- A handling rail round the upper corner and down the side of a subsea saw, to steady it by and to fend it off.
- One piece must serve the left side, on the front, and the right side, on the back.
- Datum: the corner where the rail's top and side centre lines meet.
- Top support, both sides: a 15 mm steel plate, 620 to 750 mm inward of the datum.
- Side supports on the left: 15 mm plates behind the rail, at 425 to 625 mm and 1,235 to 1,435 mm below the datum.
- Side supports on the right: 15 mm plates on edge, at 380 and 1,375 mm below it.
- Load: 2.2 kN midway between the side supports.
- It goes down to 1,050 m, 106 bar.
- Eight a year.

An L that lies in one plane can be turned over, so the same rail fits left and right. It is one tube with a single bend of 90 mm centre-line radius, which leaves no welded corner to catch ropes.

The longest straight free length is 995 mm, on the right side. With simple supports, 2.2 kN in its middle gives 547 N m. A 42.4 × 3.2 mm tube has a section modulus of 3,594 mm³, so the stress is 152 MPa, inside the 235 MPa yield of S235. That mild steel bends and welds easily.

The top leg is 715 mm long and lies on 95 mm of its plate. The side leg is 1,470 mm long and runs 35 mm past the lowest support.

Both ends stay open. The tube floods on the way down, so the 106 bar acts inside and outside alike, and it drains when the saw comes up.

The part in OpenSCAD (millimetres):

```openscad
// Side rail. Open at both ends, so that it floods.

$fn = 192;

RAIL_D = 42.4;
RAIL_WALL = 3.2;
RAIL_TOP_L = 715;
RAIL_L = 1470;
RAIL_R = 90;

// Tube section, set off from the axis of the bend
module section() {
    translate([RAIL_R, 0])
        difference() {
            circle(d = RAIL_D);
            circle(d = RAIL_D - 2 * RAIL_WALL);
        }
}

module rail() {
    translate([-RAIL_R, -RAIL_R, 0]) {
        // Top leg
        rotate([0, 0, 90])
            rotate([90, 0, 0])
                translate([0, 0, -(RAIL_TOP_L - RAIL_R)])
                    linear_extrude(height = RAIL_TOP_L - RAIL_R)
                        section();

        // Bend
        rotate_extrude(angle = 90)
            section();

        // Long leg
        rotate([90, 0, 0])
            linear_extrude(height = RAIL_L - RAIL_R)
                section();
    }
}

rail();
```
